Design one stem to serve both air valves of a pipette controller, filling and emptying. Pushed by a trigger, it must open the pipette's air line by degrees without itself moving any of that air.

x runs inward from the plane where the trigger's rim rests; sizes in mm.

- Trigger: a 4.57 hole from x = -6.4 to -12.5, then a 4 x 2.86 slot to x = -15, its length pointing at the port seal. The stem must stay in by itself. Stroke 10.
- Bore: 4.8, blind at x = 33.1. The pump's port enters at x = 15.8.
- Port seal: a rubber tip, 2.4 across with a 1.1 hole, pressing from the side at x = 20.3 (fill) or 18.9 (empty). Opening starts after about 2.4 or 1 of travel.
- A 3 x 1 O-ring on the stem enters the bore at x = 5.5 (fill) or 9.2 (empty), after 1.9 or 5.6 of travel. For filling, this shuts the pump's vent at once; for emptying, a dwindling groove in the bore, which ends at x = 13, lets it shut by degrees until about 9.4 of travel.

It makes short strokes all day at 10 to 35 °C. Make 60,000 a year, two per controller.

The stem slides past the port seal's hole instead of plugging it, so it pushes no air towards the pipette. Moulded acetal suits it: it slides well on rubber, and the notches need no cutting.

At rest a plain land, 4.65 mm in diameter, covers the hole. A V notch starts at x = 17.3 and deepens at 8°, so it reaches the hole's edge after 2.45 mm (fill) or 1.05 mm (empty) and then opens it slowly. It runs into a 2.6 mm neck, which uncovers the hole fully. A cone behind the notch lifts the rubber tip back on the return.

Flats 2.8 mm apart let air pass along the bore to the pump's port. The mould parts along them, so no parting line crosses the lands that the seal rides on.

The O-ring's groove is at x = 3.6, which gives the 1.9 and 5.6 mm. The shank is 0.08 mm oversize in the trigger, and its flat tang turns a notch to the seal. Notches on both sides let it fit either way up.

The part in FreeCAD (millimetres):

```python
"""Valve stem. Its plain land slides across the port seal and displaces nothing; then a growing V notch meters the air, which passes along the flats.
Both sides are alike, so that it fits either way up."""

import math

import FreeCAD as App
import Part
from FreeCAD import Vector

STEM_D = 4.65
STEM_AF = 2.8
STEM_ENDS = (-15, 22.8)
CHAMFER = 0.3
TANG_D = 3.8
TANG_L = 2.5
GLAND_D, GLAND_W, GLAND_X = 3.1, 1.3, 3.6  # for an O-ring 3 x 1, squeezed by 14%
NECK_D, NECK, NOTCH_TIP, NOTCH_SLOPE = 2.6, (5.2, 10.8, 13), 17.3, 8
NECK_FILLET = 0.4


def points(corners, y=0):
    """Points (x, z) in the XZ plane, or parallel to it at y."""
    return [Vector(x, y, z) for x, z in corners]


r, neck, (x0, x1), (n0, n1, n2) = STEM_D / 2, NECK_D / 2, STEM_ENDS, NECK
g0, g1 = GLAND_X - GLAND_W / 2, GLAND_X + GLAND_W / 2

# Half section, from the neck fillet round to its other end
profile = Part.makePolygon(points([
    (n0 + NECK_FILLET, neck), (n1, neck), (n2, r), (x1 - 1.2, r), (x1, r - 0.7), (x1, 0),
    (x0, 0), (x0, TANG_D / 2), (x0 + TANG_L + 0.1, TANG_D / 2), (x0 + TANG_L + 0.7, r),
    (g0, r), (g0, GLAND_D / 2), (g1, GLAND_D / 2), (g1, r),
    (n0, r), (n0, neck + NECK_FILLET),
]))
k = NECK_FILLET * (1 - math.sqrt(0.5))
fillet = Part.Arc(*points([(n0, neck + NECK_FILLET), (n0 + k, neck + k), (n0 + NECK_FILLET, neck)])).toShape()
section = Part.Face(Part.Wire(profile.Edges + [fillet]))
stem = section.revolve(Vector(0, 0, 0), Vector(1, 0, 0), 360)

# Flats
tang_flat = Part.Face(Part.makePolygon(points([
    (x0, STEM_AF / 2 - CHAMFER), (x0 + 1, STEM_AF / 2), (GLAND_X - 1.6, STEM_AF / 2),
    (GLAND_X - 1.6, r + 1), (x0, r + 1), (x0, STEM_AF / 2 - CHAMFER),
], -STEM_D))).extrude(Vector(0, 2 * STEM_D, 0))
air_flat = Part.makeBox(x1 - n1, 2 * STEM_D, r + 1 - STEM_AF / 2, Vector(n1, -STEM_D, STEM_AF / 2))
flats = [tang_flat, air_flat]
flats += [f.mirror(Vector(0, 0, 0), Vector(0, 0, 1)) for f in flats]

# V notches, each running on past its tip into the open
runout = 2
triangle = Part.makePolygon([
    Vector(runout, 0, 0), Vector(runout, 1.75, -1), Vector(runout, 1.75, 1), Vector(runout, 0, 0),
])
notch = Part.Face(triangle).extrude(Vector(n1 - NOTCH_TIP - runout, 0, 0))
notch.Placement = App.Placement(Vector(NOTCH_TIP, r, 0), App.Rotation(Vector(0, 0, 1), NOTCH_SLOPE))
notches = [notch, notch.rotated(Vector(0, 0, 0), Vector(1, 0, 0), 180)]

result = stem.cut(flats).cut(notches).removeSplitter()
Part.show(result)
```
